A small hydraulic cylinder shifts a truck's forks sideways. Its fixed end has an eye that needs a stud on the fork carriage. Distances run rearward from the carriage plate's rear face.

- The plate is weldable steel, 20 mm thick, with a 30.5 mm hole.
- Another plate slides 6.4 mm in front of it, so nothing may stand out on that side.
- The eye is 20 mm wide, with a 25.2 mm bore and a 48 mm outside. Its middle lies at 13.6 mm.
- The eye must float 1 mm each way along the stud, so that wear in the slide puts no side load on the cylinder's rod.
- The cylinder pushes or pulls with up to 25 kN, across the stud.
- It must come off without cutting.
- 200 a year.

I turn the stud from S355 bar, a steel that can be welded into the plate without preheating.

A collar sets the eye's place: 13.6 less half the eye and 1 mm of float leaves 2.6 mm. It is 44 mm wide and bears on the plate round the hole. The journal is 24.95 mm in diameter and 22 mm long, the eye's width plus its float. Beyond it a groove takes a standard 25 mm circlip.

A 1 mm radius in the corner between journal and collar softens the notch there. A square-edged bore would meet it on the loaded side 1 mm short of the collar, and the eye would have none of its float toward the plate. So I ask the cylinder's designer for a 1.5 mm chamfer at 45 degrees on the eye's bore, on the collar's side. With the eye against the collar, that clears the radius by 0.35 mm, so the eye has its full 1 mm. The cylinder's drawing must show this chamfer before the stud is made.

The chamfer leaves 18.5 mm of the bore to bear on the journal. With the eye at the far end of its float, the middle of that length lies 12.75 mm from the collar. There 25 kN makes 319 Nm, or 209 MPa in the journal.

The spigot is 30 mm in diameter and 19.5 mm long, half a millimetre short of the plate's front. Its end has a 5 mm bevel, which the seam fills. Ground flush, the weld leaves the sliding gap free.

The model, in CadQuery:

```python
"""Shift base stud. z = 0 is the collar's face toward the eye, 2.6 mm behind the carriage plate's rear face, and z runs rearward."""

import cadquery as cq

EYE_PIN = 25
FORK_X = -356
FORK_T = 40
PLATE_T = 20
PLATE_X = FORK_X - FORK_T
PLATE_REAR = PLATE_X - PLATE_T
SLIDE = 0.4
SLIDE_PAD_T = 6
CARRIAGE_X = PLATE_REAR - SLIDE_PAD_T - SLIDE
CARRIAGE_T = 20
CARRIAGE_REAR = CARRIAGE_X - CARRIAGE_T
SHIFT_RAM_AT = (-456, 250)
SHIFT_EYE_W = 20
SHIFT_FLOAT, SHIFT_STUD_D, SHIFT_SPIGOT = 1, 44, 30  # the eye turns and floats on the stud, so that play and wear in the slide put no side load on the rod
CIRCLIP = {25: (23.9, 1.2, 32), 35: (33, 1.5, 44)}  # DIN 471: groove, thickness, outside

SHIFT_GRIP, SHIFT_SHOULDER = SHIFT_EYE_W + 2 * SHIFT_FLOAT, SHIFT_RAM_AT[0] + SHIFT_EYE_W / 2 + SHIFT_FLOAT
face = CARRIAGE_REAR
thickness = CARRIAGE_T

(groove, clip, _), seat, journal = CIRCLIP[EYE_PIN], SHIFT_SHOULDER - face, EYE_PIN - 0.05
foot, end = seat - thickness + 0.5, SHIFT_GRIP + clip + 2.6

part = (
    cq.Workplane("XZ")
    .moveTo(0, foot)
    .lineTo(SHIFT_SPIGOT / 2 - 5, foot)
    .lineTo(SHIFT_SPIGOT / 2, foot + 5)
    .lineTo(SHIFT_SPIGOT / 2, seat)
    .lineTo(SHIFT_STUD_D / 2, seat)
    .lineTo(SHIFT_STUD_D / 2, 0)
    # the radius at the journal's foot needs a 1.5 mm chamfer on the eye's bore
    .lineTo(journal / 2 + SHIFT_FLOAT, 0)
    .tangentArcPoint((-SHIFT_FLOAT, SHIFT_FLOAT))
    .lineTo(journal / 2, SHIFT_GRIP)
    .lineTo(groove / 2, SHIFT_GRIP)
    .lineTo(groove / 2, SHIFT_GRIP + clip + 0.1)
    .lineTo(journal / 2, SHIFT_GRIP + clip + 0.1)
    .lineTo(journal / 2, end - 0.8)
    .lineTo(journal / 2 - 0.8, end)
    .lineTo(0, end)
    .close()
    .revolve(360, (0, 0, 0), (0, 1, 0))
)

result = part
```
